A trailed mower stands on three equal wheels: two fixed in front and one that swivels at the tail. One fork is to serve all three. The wheel is 140 mm in diameter and 90 wide with rounded shoulders, and its hub is 102 mm long and turns on a 20 mm pin. Above it, an upright steel stem with a 20 mm spigot ends in a shoulder at least 27 mm across, 165 mm above ground, and can be welded. The swivelling wheel must trail by itself. A bump loads a wheel with 900 N, and scuffing adds 180 N sideways at the ground. Long wet grass wraps round everything. Thirty are wanted a year.

Three from one blank shape favours a single bent strip over a welded fork. It is laser-cut from 5 mm S355 and bent to 104 mm inside, which leaves 1 mm at each end of the hub.

The two shoulders are rolled to a 40 mm inside radius. They follow the tyre's rounded corners with at least 7 mm to spare and spread the bend. The crown is 50 mm wide and 20 mm above the tyre, with a 20.3 mm hole for the spigot. The legs lean back to put the axle 42 mm behind the stem, so the tail wheel trails; on the fixed wheels that offset does no harm.

The crown is worst loaded at the stem's shoulder. The bump gives 450 × 41 = 18.5 N m there and the side force 14.4 N m. On 208 mm³ that is 158 MPa. The axle's offset adds 48 MPa of twist: together 179 MPa, half the yield strength.

The part in CadQuery (millimetres):

```python
"""Caster fork."""

import cadquery as cq

CUT_PLAY = 0.3  # in a laser-cut hole
PIN_D = 20
CASTER_TRAIL = 42
CASTER_R = 70
FORK_T, FORK_W, FORK_GAP, FORK_BEND, FORK_Z = 5, 50, 104, 40, 160


def arch(width, top, r):
    """A block across the fork, with its two upper corners rounded."""
    bottom = CASTER_R - 30
    return (
        cq.Workplane("XY", origin=(0, 0, bottom))
        .box(width, 200, top - bottom, centered=(True, True, False))
        .edges("|Y and >Z")
        .fillet(r)
    )


knee = FORK_Z - FORK_BEND - 2
outline = [
    (FORK_W / 2, FORK_Z + 10),
    (-FORK_W / 2, FORK_Z + 10),
    (-FORK_W / 2, knee),
    (-CASTER_TRAIL - 32, CASTER_R - 2),
    (-CASTER_TRAIL + 2, CASTER_R - 32),
    (FORK_W / 2, knee),
]
side = (
    cq.Sketch()
    .polygon(outline + outline[:1])
    .vertices("<X or <Y")
    .fillet(21)
    .reset()
    .push([(-CASTER_TRAIL, CASTER_R)])
    .circle((PIN_D + 0.2) / 2, mode="s")
    .reset()
)

fork = arch(FORK_GAP + 2 * FORK_T, FORK_Z + FORK_T, FORK_BEND + FORK_T).cut(arch(FORK_GAP, FORK_Z, FORK_BEND))
fork = fork.intersect(cq.Workplane("YZ").placeSketch(side).extrude(FORK_GAP, both=True))
fork = fork.cut(cq.Workplane("XY", origin=(0, 0, FORK_Z)).circle((20 + CUT_PLAY) / 2).extrude(FORK_T))

result = fork
```
